- Job: stiffen the joint between a tracked mower's side plate and the rear of its track beam.
- Datum: the side plate's outer face, and the beam's centreline. The gusset stands square to the beam.
- The beam's inner plate faces the side plate across a 21 mm gap. The beam's flat top is 26 mm up and reaches 109 mm out.
- Behind the side plate, a 40 mm square cross tube is centred 25 mm up at the same station.
- The drive sprocket turns above: tips at 97 mm radius, axis 84 mm ahead of the gusset and 107 mm up, teeth from 56 to 74 mm out.
- Load: half of a 220 kg machine, doubled for bumps, is 2.2 kN upward at 65 mm out. Assume this gusset takes all of it.
- Wet grass and mud. Yearly need: 600.

The load makes 2.2 kN x 65 mm = 140 N·m at the side plate. A 6 mm laser-cut plate of mild steel, welded on all its contact edges, carries that in its own plane.

Its foot fills the 21 mm gap from 15 mm below the centreline to the beam's top. It then steps over the inner plate and lies on the top out to 62 mm, almost to the load line. The upper edge falls from 52 mm at the side plate to 33 mm at the tip, because the moment falls the same way.

At the side plate the section is 67 mm high: 140,000 / (6 x 67² / 6) = 31 MPa. The cross tube behind it spans only 5 to 45 mm up, so the side plate gives a little under the lowest 20 mm of the foot. The tube's upper and lower walls, 3 mm thick and 37 mm apart, take the moment instead: 140,000 / 37 = 3.8 kN each, or about 63 MPa over 20 mm of wall. The low tip stays about 14 mm clear of the sprocket's teeth.

The highest stress is past the step. At 30 mm out the gusset stands only 16.8 mm above the beam's top, and the moment is 2.2 kN x 35 mm = 77 N·m. Alone it would see 77,000 / (6 x 16.8² / 6) = 273 MPa, over mild steel's 235 MPa. Welded to the beam's 4 mm top, with a 30 mm wide strip of it counted in, the section has 8,460 mm⁴ and its upper edge lies 14.1 mm from the neutral axis: 77,000 x 14.1 / 8,460 = 128 MPa. That holds, but only if the gusset is welded to the top along its full length on both sides.

CAD program (CadQuery, mm):

```python
"""Rear gusset."""

import cadquery as cq

PLATE = 4
HEAVY = 6
TRACK_Y = 355
SIDE_Y = 286
BEAM_IN = 40
BEAM_HALF_H = 22
BEAM_OUT, BEAM_TOP = BEAM_IN + PLATE, BEAM_HALF_H + PLATE
BEAM_GAP = TRACK_Y - BEAM_OUT - SIDE_Y - PLATE


gusset = (
    cq.Workplane("XY")
    .polyline([(0, -15), (BEAM_GAP, -15), (BEAM_GAP, BEAM_TOP), (62, BEAM_TOP), (62, 33), (0, 52)])
    .close()
    .extrude(HEAVY)
)

result = gusset
```
